The shin tube of a prosthetic leg, 30 mm across, stands in a slit adapter sleeve that is 32 mm outside and has about 30 mm of plain length below its open top, the datum. This part must squeeze the sleeve onto the tube so that 50 N m of twist does not turn it; the sleeve's own slit is 1.5 mm wide and runs 22 mm down. A fitter loosens and tightens it with one hex key whenever the leg is aligned, it shows below the trouser leg and meets sweat, and the workshop needs 40 a year.

Twist is held by friction alone, so the clamp force comes first. One M5 stainless screw at 5 N m pulls with about 5 / (0.2 × 0.005) = 5 kN. With a friction of 0.12, the ring holds 0.12 × 2π × 5,000 × 0.015 = 57 N m.

The ring is 37 mm outside and 15 mm tall, a 2.5 mm wall around the 32 mm sleeve. The pull alone stresses it to 5,000 / (2.5 × 15) = 133 MPa, and the screw's offset adds bending where the ears begin. I therefore choose 7075 over 6061 and blend the ears into the ring with an 8 mm radius.

The screw sits 21.5 mm from the centre, just outside the ring, to keep that offset short. A 1.5 mm slit parts the ears; one side is spot-faced and clear, the other tapped, so no nut is needed. The collar is milled, tumbled and anodised blue.

CAD program (CadQuery, mm):

```python
"""Collar. z = 0 is its underside; its top, at z = 15, lies flush with the sleeve's open top."""

import math
import cadquery as cq

LEAD_IN = 0.3
SLEEVE_D = 32
COLLAR_D, COLLAR_HEIGHT, COLLAR_EAR_X, COLLAR_EAR_ROOT, COLLAR_SCREW_X = 37, 15, 26, 8, 21.5
EAR_WIDTH, EAR_RADIUS, SLIT = 14, 2.6, 1.5
PINCH_SPOT = 1.5
COLLAR_PINCH = dict(d=5, clear=5.5, spot=9)


def flank(point, y):
    """The plane that looks outward from a side face, at the point (x, z)."""
    return cq.Plane(origin=(point[0], y, point[1]), xDir=(1, 0, 0), normal=(0, math.copysign(1, y), 0))


def ear_radius(d, ear_x):
    return min(EAR_RADIUS, (ear_x - d / 2) / 2 + 0.3)


def ring_with_ear(d, ear_x, height, root=None):
    ear = cq.Workplane("XY").box(ear_x, EAR_WIDTH, height, centered=(False, True, False))
    return (
        cq.Workplane("XY")
        .circle(d / 2)
        .extrude(height)
        .union(ear)
        .edges("|Z").edges("<X").fillet(root or ear_radius(d, ear_x))
        .edges("|Z").edges(">X").fillet(ear_radius(d, ear_x))
    )


def pinch_seat(point):
    """Where the head of a clamp's screw bears."""
    return flank(point, PINCH_SPOT - EAR_WIDTH / 2)


def pinch(body, point, screw, reach, top):
    """The slit of a clamp, up to z = top, and its screw's hole: spot-faced and clear on -y, tapped on +y."""
    slit = (
        cq.Workplane("XY", origin=(0, 0, top - reach))
        .box(reach, SLIT, reach, centered=(False, True, False))
    )
    seat = pinch_seat(point)
    tapped = cq.Workplane(seat).circle(screw["d"] / 2).extrude(-EAR_WIDTH)
    clear = cq.Workplane(seat).circle(screw["clear"] / 2).extrude(-(EAR_WIDTH / 2 - PINCH_SPOT))
    spot = cq.Workplane(seat).circle(screw["spot"] / 2).extrude(reach / 2)
    return body.cut(slit).cut(tapped).cut(clear).cut(spot)


bore = cq.Workplane("XY").circle(SLEEVE_D / 2).extrude(COLLAR_HEIGHT)
collar = (
    ring_with_ear(COLLAR_D, COLLAR_EAR_X, COLLAR_HEIGHT, COLLAR_EAR_ROOT)
    .cut(bore)
    .edges("%CIRCLE")
    .filter(lambda e: abs(e.radius() - SLEEVE_D / 2) < 0.01)
    .chamfer(LEAD_IN)
)
collar = pinch(collar, (COLLAR_SCREW_X, COLLAR_HEIGHT / 2), COLLAR_PINCH, COLLAR_D, COLLAR_HEIGHT)

result = collar
```
